The back of a control console has to be closed against conductive grinding dust, yet opened by one person for wiring and service. The opening is edged by a flat steel frame, 396 x 599 mm outside with a rim 24 mm wide and 4 mm thick, which can be tapped wherever you want; the housing around it measures 400 x 601 mm. Self-adhesive foam tape, 18 mm wide and 2 mm thick, lies between the frame and this part and must be pressed to about 1.4 mm all round; 100 are needed a year.

Sealing depends on even pressure along the foam, so the fixings matter more than the sheet. I use a flat panel of 1.5 mm DC01, laser-cut and powder-coated. It covers the frame exactly at 396 x 599 mm, stays inside the housing's edge and weighs 2.8 kg, light enough to hold in one hand.

Twelve M4 screws press it down: five along each long side at 135 mm pitch, and one in the middle of each short side. Their centres are 11 to 12 mm from the edge, so they pass through the 18 mm foam and pull straight on it rather than beside it.

I don't use hinges or turned-in edges. A flat sheet lies on the frame without any fold to clear, and it comes away completely, which leaves the whole back open for wiring. The holes are 4.5 mm, the corners are rounded to 3 mm, and the cut edges are broken by 0.3 mm for bare hands.

CAD program (OpenSCAD, mm):

```openscad
// Console door.

$fn = 96;

BOTH = [-1, 1];
CLEAR_M4 = 4.5;  // clearance hole, ISO 273
EDGE_BREAK = 0.3;  // on the cut edges of pieces that are too large to tumble
DOOR_T = 1.5;
CONSOLE_W = 400;
CONSOLE_T = 2;
KNEE = [-20, 146];
LEAN = 12;
FACE_L = 465;
BROW = KNEE + FACE_L * [sin(LEAN), cos(LEAN)];
CONSOLE_H = BROW[1];
CONSOLE_DOOR_SCREWS = concat(
    [for (k = [-2:2], s = BOTH) [s * 186, 135 * k]],
    [for (s = BOTH) [0, s * 288]]
);

w = CONSOLE_W - 2 * CONSOLE_T;
h = CONSOLE_H - CONSOLE_T;
corner_r = 3;
eps = 0.01;

// Round holes through a sheet of thickness t.
module punch(d, spots, t) {
    for (spot = spots)
        translate([spot[0], spot[1], -eps])
            cylinder(d = d, h = t + 2 * eps);
}

// Flat sheet with rounded corners and chamfered rims on both faces.
module sheet(w, h, t, r, edge) {
    hull()
        for (x = BOTH, y = BOTH)
            translate([x * (w / 2 - r), y * (h / 2 - r), 0]) {
                cylinder(r = r - edge, h = t);
                translate([0, 0, edge])
                    cylinder(r = r, h = t - 2 * edge);
            }
}

difference() {
    sheet(w, h, DOOR_T, corner_r, EDGE_BREAK);
    punch(CLEAR_M4, CONSOLE_DOOR_SCREWS, DOOR_T);
}
```
